A tether 4.5 mm thick ends in a soft loop, which tows a small underwater vehicle by a horizontal metal bar. A piece is needed on the bar that the loop can lie round without being kinked or cut.

Datum: the bar's axis.
- The bar is 8 mm across, and both its ends are fixed to the vehicle. An upright spring pin, 2 mm nominal and 20 mm long, passes through its middle and must locate the piece.
- The loop passes round the front of the piece and pulls aft with 150 N.
- It must go on and off by hand, over the side. Fittings ahead come within 21 mm of the axis.
- Nothing may reach more than 8 mm aft of the axis, where the guards end.
- Fresh and sea water; 500 a year.

The loop needs a large smooth radius in little room. I turn a disc 30 mm across and 8 mm thick from acetal, which is slippery, takes up little water and can't corrode against the bar.

The groove has a round section of 2.5 mm radius for the 4.5 mm tether. Its root is 23 mm across, five times the tether's thickness. The rim stands 3.5 mm above the root and holds the loop. It leaves 6 mm to the fittings ahead, so the tether can be slipped over. But a closed loop can't be got round a bar that is fixed at both ends. The tether must end in a loop that opens by hand, such as a soft shackle of 2 mm line, which lies double and so takes 4 mm of the groove's 5 mm width.

A flat is milled 7.5 mm behind the axis, which keeps the disc inside the guards. The loop doesn't need that side, because its legs run straight aft.

The bore is 8.1 mm. The pull presses it on the bar with 150 / (8 x 8) = 2.3 MPa. A cross hole of 2.1 mm takes the pin. At 20 mm, the pin ends 1.5 mm below the groove's root on each side, so it never touches the tether.

The edges of the rim, the flat and the cross hole's mouths are rounded by 0.5 mm. Sharp ones could chafe or cut the tether when it pulls askew.

The model, in CadQuery:

```python
"""Thimble. The tether's strain loop is passed round the tow bar and slipped over the rim into its groove. A pin keeps it in the middle of the bar, with its flat aft.
z runs along the bar from one face of the disc, x points up and y forward."""

import math

import cadquery as cq

TOW_D = 8
TOW_PIN = (2, 20)
THIMBLE_D, THIMBLE_H, THIMBLE_BACK, THIMBLE_GROOVE = 30, 8, 7.5, (2.5, 11.5)  # radius of the groove and of its root, for a tether of 4.5
THIMBLE_EDGE = 0.5  # rounds all edges that the tether can touch

flat_x = math.sqrt((THIMBLE_D / 2) ** 2 - THIMBLE_BACK**2)  # half the length of the flat

groove = (
    cq.Workplane("YZ")
    .moveTo(-THIMBLE_GROOVE[1] - 10, THIMBLE_H / 2)
    .slot2D(20, 2 * THIMBLE_GROOVE[0])
    .revolve(360, (0, 0, 0), (0, 1, 0))
)
part = (
    cq.Workplane("XY")
    .moveTo(-flat_x, -THIMBLE_BACK)
    .threePointArc((0, THIMBLE_D / 2), (flat_x, -THIMBLE_BACK))
    .close()
    .extrude(THIMBLE_H)
    .cut(groove)
)

rim, flat = part.edges(cq.selectors.RadiusNthSelector(-1)), part.faces("<Y")
part = rim.add(flat.edges()).fillet(THIMBLE_EDGE)

bore = cq.Workplane("XY").circle((TOW_D + 0.1) / 2).extrude(THIMBLE_H)
cross_hole = (
    cq.Workplane("YZ", origin=(-THIMBLE_D / 2, 0, THIMBLE_H / 2))
    .circle((TOW_PIN[0] + 0.1) / 2)
    .extrude(THIMBLE_D)
)
part = part.cut(bore).cut(cross_hole)
part = (
    part.edges()
    .filter(lambda e: abs(e.Center().x) > TOW_PIN[1] / 2 and abs(e.Center().y) < TOW_PIN[0])
    .fillet(THIMBLE_EDGE)  # the cross hole's mouths
)

result = part
```
